A quarter-turn ball valve lets air back into a bench-top vacuum chamber, and each side of its ball needs a ring that seals with one atmosphere (0.1 MPa) across the shut valve at most, and with almost nothing as pumping starts. Measured from the centre of the chromed 23 ±0.01 mm ball, each ring sits in a bored brass recess 21 mm across with its floor at 11 ±0.015 mm, 3 mm deep on the vent side and 5 mm on the chamber side, round a 14 mm air passage; the floor of the ball's drive slot lies 8.7 mm from the pipe axis, and the slot must never cross the sealing band. The valve may need no more than 3 N·m in all, works at 5 to 40 °C among traces of epoxy, polyurethane and silicone, and takes 400 rings a year.

One atmosphere pushes the shut ball with at most 0.1 × π × 8.4² = 22 N, and far less as pumping starts. The ring therefore has to be squeezed by its own size.

- **Material:** PTFE slides easily on chrome, which helps to keep the torque down, and the resins do not attack it. It is turned from rod, and the parted back is faced because it seals too.
- **Squeeze:** the hollow face has the ball's 11.5 mm radius, but its centre is set 0.06 mm off, so the ball presses in by that much. With the ring's height, gauged from its back over a 23 mm master ball in the hollow, held to ±0.02 mm, the recess to ±0.015 and the ball's radius to ±0.005, the squeeze stays between 0.02 and 0.10 mm.
- **Band:** it runs from the 14 mm bore out to 8.4 mm radius, 0.3 mm inside the slot. A flat land outside it avoids a feather edge.
- **Fit:** the 20.95 mm outside slips into the recess. A 0.5 mm chamfer at the back clears the radius a boring tool leaves in the corner.

The model, in FreeCAD:

```python
"""Seat."""

import FreeCAD as App
import Part
from FreeCAD import Vector

EDGE = 0.5
BORE = 14
BALL_D = 23
SEAT_D, SEAT_FRONT, SEAT_BACK, SEAT_SQUEEZE = 21, 7.8, 11, 0.06  # the squeeze is set by the place of the recess's floor, the ring's height and the ball
PLAY = 0.05

height = SEAT_BACK - SEAT_FRONT
base = Vector(0, 0, SEAT_FRONT)
seat = Part.makeCylinder((SEAT_D - PLAY) / 2, height, base)
seat = seat.cut(Part.makeCylinder(BORE / 2, height, base))

outer_back = [
    e for e in seat.Edges
    if abs(e.CenterOfMass.z - SEAT_BACK) < 1e-4 and e.Curve.Radius > BORE / 2 + EDGE
]
seat = seat.makeChamfer(EDGE, outer_back)

seat = seat.cut(Part.makeSphere(BALL_D / 2, Vector(0, 0, -SEAT_SQUEEZE)))

result = seat
Part.show(result)
```
